This piece closes the blind end of a hydraulic cylinder and joins it to its eye.

Datum is the eye's axis. The eye is a steel sleeve with a flat, 22 mm from that axis, on which this piece is welded. The barrel begins at 34 mm: steel tube, 60 mm outside and 50 mm inside, to be welded on oil-tight and in line. With the rod fully in, the piston's 36 mm nose must come to rest at 38 mm.

Pressure reaches 140 bar on either side of the piston. Pushing, that is 27.5 kN against this end. Pulling, the barrel tugs at it with 18.9 kN, and the piston's nose presses on it as an end stop. The cylinder works under water and is painted. 24 a year.

Between the eye's flat at 22 mm and the barrel at 34 mm there is room for a disc 12 mm thick. Treated as a plate held only at the 50 mm bore's edge, it sees 1.24 × 14 × 25² / 12² = 75 MPa at 140 bar. The eye's flat backs it across the middle as well, so S355 has plenty in hand, and it welds readily to tube and eye.

The disc is 60 mm across, flush with the barrel, so the weld runs round an even joint. The barrel's wall is 5 mm thick, and a weld laid over a plain 0.5 mm chamfer would fuse only part of it, too little to trust at 140 bar. So the disc's edge on the barrel's side has a 4 mm bevel at 45°, which leaves a land of 1 mm round the spigot for the weld's root to fuse.

A spigot, 49.9 mm in diameter and 4 mm long, enters the bore with 0.1 mm play. It centres the barrel for welding and shields the bore from spatter. Its face lies at 38 mm, exactly where the piston's nose must stop, so no separate stop is needed.

The cap is turned from 60 mm bar with its spigot and parted off; apart from the bevel and the chamfer, the outside needs no cut.

CAD program (CadQuery, mm):

```python
"""Barrel cap."""

import cadquery as cq

CHAMFER = 0.5
BORE = 50
BARREL_D = 60
SLEEVE_FLAT = 22
CAP_BEVEL = 4  # the barrel's oil-tight weld lies in this 45 degree groove

result = (
    cq.Workplane("XY", origin=(0, 0, SLEEVE_FLAT))
    .circle(BARREL_D / 2)
    .extrude(12)
    .faces("<Z")
    .edges()
    .chamfer(CHAMFER)
    .faces(">Z")
    .edges()
    .chamfer(CAP_BEVEL)
    .faces(">Z")
    .workplane(origin=(0, 0, 0))
    .circle((BORE - 0.1) / 2)
    .extrude(4)
    .faces(">Z")
    .edges()
    .chamfer(CHAMFER)
)
```
